- Shows a blue light on the chest of a toy robot, from a small lamp on a circuit board behind it.
- Datum: the board's front face, on the lamp's axis, measured forward.
- The chest has a round hole, 5.6 mm at its back and about 5.5 at the outer skin, which lies about 5 mm ahead of the board. The skin leans back there, by about 2 mm from the bottom of the hole to its top, and 1 mm above the hole the wall's inside is already level with the board's front face.
- Round the hole, the chest has a flat pad facing the board at 1.6 mm, 9 mm wide and 2.6 high.
- It is put in from behind before the board is fitted, and must not come out forward, where a child could swallow it.
- Handled by children, indoors. 100,000 a year.

A plug that can only leave backward, into a closed body, is the safe answer. The nose is 5.5 mm across at the pad and narrows slightly toward the front, following the hole, and stands 0.2 mm proud of the skin. Two ears, 9 mm over their tips and 1 mm thick, rest on the pad and stop it from being pulled out. A spot of glue holds it until the board is on.

I mould it in blue-tinted polycarbonate, which is clear and doesn't splinter when hit. A 3 mm hollow, 2.5 mm deep, makes room for the lamp and shortens the light's way through the plastic. It also leaves a wall of about 1.25 mm round the light, so the small piece has no thick core. The ears end 0.6 mm short of the board.

With two ears alone, the lens also goes in upside down, and its slanted nose then stands about 2 mm proud at the top. So it has a third ear at the bottom, 2 mm wide, 1 mm thick and reaching 3.75 mm from the axis: upside down, that ear strikes the wall above the hole and keeps the lens about 1.6 mm off its pad, with its ears 1 mm into the board's place.

The model, in CadQuery:

```python
"""Indicator lens, drawn in its place in the robot: z up from the floor, the front toward -y.

The board's front face is at y = -26, and the lamp's axis at x = 0, z = 61.
"""

import math
import cadquery as cq

DEPTH = 81
DRAFT = 1  # of the hollow, degrees
FINE = 0.7  # draft of the nose, as in the chest's hole
HEM_Z = 6.2
BELL = [(41, -10), (DEPTH / 2, HEM_Z), (40, 19), (39, 30), (36.8, 42), (33.3, 54), (31.4, 60), (29.8, 64), (26.5, 67), (19, 68.5)]  # radius, height
DOT_Z, DOT_D = 61, 5.5
DOT_Y, DOT_EARS = -27.6, (9, 2.6)
DOT_KEY = 2, 3.75  # the third ear's width, and its reach down from the axis


def tan(degrees):
    return math.tan(math.radians(degrees))


def rod(start, end, d, taper):
    """A round bar, d across at its start, that widens toward its end by the taper."""
    way = cq.Vector(*end) - cq.Vector(*start)
    cone = cq.Solid.makeCone(d / 2, d / 2 + way.Length * tan(taper), way.Length, cq.Vector(*start), way)
    return cq.Workplane(obj=cone)


def across(y):
    """The workplane at that depth, centred on the lamp's axis: x to the right, z up, extruding toward the front."""
    return cq.Workplane("XZ", origin=(0, y, DOT_Z))


def inset_points(curve, inset, count):
    """Points that lie inset to the left of a curve in the XY plane."""
    points = []
    for k in range(count + 1):
        p, t = curve.positionAt(k / count), curve.tangentAt(k / count)
        points.append((p.x - t.y * inset, p.y + t.x * inset))
    return points


def bell(inset):
    side = inset_points(cq.Edge.makeSpline([cq.Vector(r, z, 0) for r, z in BELL]), inset, 40)
    return (
        cq.Workplane("YZ")
        .spline(side)
        .lineTo(0, side[-1][1])
        .lineTo(0, side[0][1])
        .close()
        .revolve(360, (0, 0, 0), (0, 1, 0))
    )


nose = rod((0, DOT_Y, DOT_Z), (0, -45, DOT_Z), DOT_D, -FINE).intersect(bell(-0.2))

# two ears keep it from coming out
ears = across(DOT_Y + 1).slot2D(*DOT_EARS).extrude(1)
collar = across(DOT_Y + 1).circle(DOT_D / 2).extrude(1)
key = across(DOT_Y + 1).center(0, -DOT_KEY[1] / 2).rect(*DOT_KEY).extrude(1)  # a third keeps it from going in upside down

hollow = rod((0, DOT_Y + 1, DOT_Z), (0, DOT_Y - 1.5, DOT_Z), 3, -DRAFT)

result = collar.union(ears).union(key).union(nose).cut(hollow)
```
